Needed, 1,000 a year: a pinion that spins freely on a fixed 7.01 mm hardened pin in a greased servo gearbox and carries the wheel that drives it. That wheel has a 9.1 mm bore, is 3.5 mm thick and lies on the lower shim, z = 0; it brings 2.3 N m at stall. The pinion drives a 73-tooth wheel of module 0.4 and shift -0.3, 19.6 mm away, whose teeth lie between z = 4 and 9. A second shim at z = 9.5 limits the height. Speed is up to 961 rpm, in both directions.

At module 0.4 the centres call for 98 teeth in all, so the pinion has 25, with a shift of +0.3 to balance the wheel's. It is turned from 16MnCr5, hobbed, carburised and ground on the spigot and in the bore.

The lower 3.5 mm is a 9.14 mm spigot, 0.04 mm tight in the driving wheel. That is just under the 9.24 mm root circle of the teeth, so their ends form the shoulder that the wheel is pressed against. The press holds an estimated 8 N m, and 4 N m at the loosest fit, against 2.3 N m.

Only about 1 mm of wall is left round the pin, and the press closes the bore by some 0.03 mm. The bore is therefore ground to 7.06 mm, which leaves 0.02 mm of running play under the wheel. The length of 9.3 mm gives 0.2 mm of end play between the shims.

The model, in build123d:

```python
"""Second pinion."""

import math
from collections import namedtuple
from build123d import *

Gear = namedtuple("Gear", "module teeth shift backlash")
PRESSURE_ANGLE = 20
PINION_2 = Gear(0.4, 25, 0.3, 0.02)
FACE_1 = 3.5
FACE_2 = 5
GEAR_GAP, END_PLAY, SHIM_T = 0.5, 0.2, 0.5
LEAD_IN, FINE_LEAD_IN = 0.3, 0.2


def tip_d(gear):
    return gear.module * (gear.teeth + 2 + 2 * gear.shift)


def root_d(gear):
    return gear.module * (gear.teeth - 2.5 + 2 * gear.shift)


DECK_Z = 51.5
WHEEL_1_Z = DECK_Z + SHIM_T
WHEEL_2_Z = WHEEL_1_Z + FACE_1 + GEAR_GAP
MIDDLE_SHIM_Z = WHEEL_2_Z + FACE_2 + GEAR_GAP
Hub = namedtuple("Hub", "bore press")
HUB_1 = Hub(9.1, 0.04)
HUB_1_SHRINK = 0.03
ROOT_R = 0.5  # for corners listed as roots in turned(); this pinion has none
MIDDLE_PIN_D = 7
RUNNING_PLAY = 0.02
PIN_PRESS = 0.01
MIDDLE_PIN_M6 = MIDDLE_PIN_D + PIN_PRESS  # the pin as it is ground, to ISO 286 m6


def flank(gear, radii, play=0):
    """(radius, angle from the tooth's middle) along an involute flank; radial under the base circle."""
    pitch_r, alpha = gear.module * gear.teeth / 2, math.radians(PRESSURE_ANGLE)
    thickness = gear.module * (math.pi / 2 + 2 * gear.shift * math.tan(alpha)) - gear.backlash + play
    rolls = [math.acos(min(1, pitch_r * math.cos(alpha) / r)) for r in radii]
    return [(r, thickness / 2 / pitch_r + math.tan(alpha) - alpha - math.tan(a) + a) for r, a in zip(radii, rolls)]


def polar(r, angle):
    return r * math.cos(angle), r * math.sin(angle)


def tooth_gap(gear):
    """The gap beside a tooth on +x; the hob leaves a fillet at each root"""
    root, tip, pitch = root_d(gear) / 2, tip_d(gear) / 2, 2 * math.pi / gear.teeth
    start = max(root, gear.module * gear.teeth / 2 * math.cos(math.radians(PRESSURE_ANGLE)))
    side = flank(gear, [start + (tip + 0.05 - start) * (k / 5) ** 1.5 for k in range(6)])
    foot, head = side[0][1], side[-1][1]
    with BuildSketch() as gap:
        with BuildLine():
            Spline([polar(r, a) for r, a in side])
            Spline([polar(r, pitch - a) for r, a in side])
            Polyline(polar(tip + 0.05, head), polar(tip + gear.module, pitch / 2), polar(tip + 0.05, pitch - head))
            ThreePointArc(polar(root, foot), polar(root, pitch / 2), polar(root, pitch - foot))
            if start > root:
                Line(polar(root, foot), polar(start, foot))
                Line(polar(root, pitch - foot), polar(start, pitch - foot))
        make_face()
    return gap.sketch


def tooth_gaps(gear):
    with BuildSketch() as gaps:
        with PolarLocations(0, gear.teeth):
            add(tooth_gap(gear))
    return gaps.sketch


def turned(profile, roots=()):
    """The half section, as (diameter, z), of a round piece; roots: the corners that are rounded."""
    with BuildSketch(Plane.XZ) as section:
        with BuildLine():
            Polyline([(d / 2, z) for d, z in profile], close=True)
        make_face()
        for d, z in roots:
            fillet(section.vertices().sort_by_distance((d / 2, z, 0))[0], ROOT_R)
    return section.sketch


def bore_profile(d, length, lead=LEAD_IN):
    """A through bore with a lead-in at both ends, from the top down."""
    return [(d + 2 * lead, length), (d, length - lead), (d, lead), (d + 2 * lead, 0)]


def rim_profile(d, z0, z1, lead=LEAD_IN):
    """An outside diameter with both edges broken, from the bottom up."""
    return [(d - 2 * lead, z0), (d, z0 + lead), (d, z1 - lead), (d - 2 * lead, z1)]


def plain_gear(gear, outside, inside=None, roots=()):
    """A turned blank, bored or solid, with teeth wherever it is larger than their roots."""
    length = outside[-1][1]
    with BuildPart() as blank:
        revolve(turned(outside + (inside or [(0, length), (0, 0)]), roots), Axis.Z)
        extrude(tooth_gaps(gear), amount=length, dir=(0, 0, 1), mode=Mode.SUBTRACT)
    return blank.part


def second_pinion_profiles():
    spigot, length = HUB_1.bore + HUB_1.press, MIDDLE_SHIM_Z - END_PLAY - WHEEL_1_Z
    return ([(spigot - 2 * FINE_LEAD_IN, 0), (spigot, FINE_LEAD_IN), (spigot, FACE_1), *rim_profile(tip_d(PINION_2), FACE_1, length, FINE_LEAD_IN)],
            bore_profile(MIDDLE_PIN_M6 + RUNNING_PLAY + HUB_1_SHRINK, length, FINE_LEAD_IN))


result = plain_gear(PINION_2, *second_pinion_profiles())
```
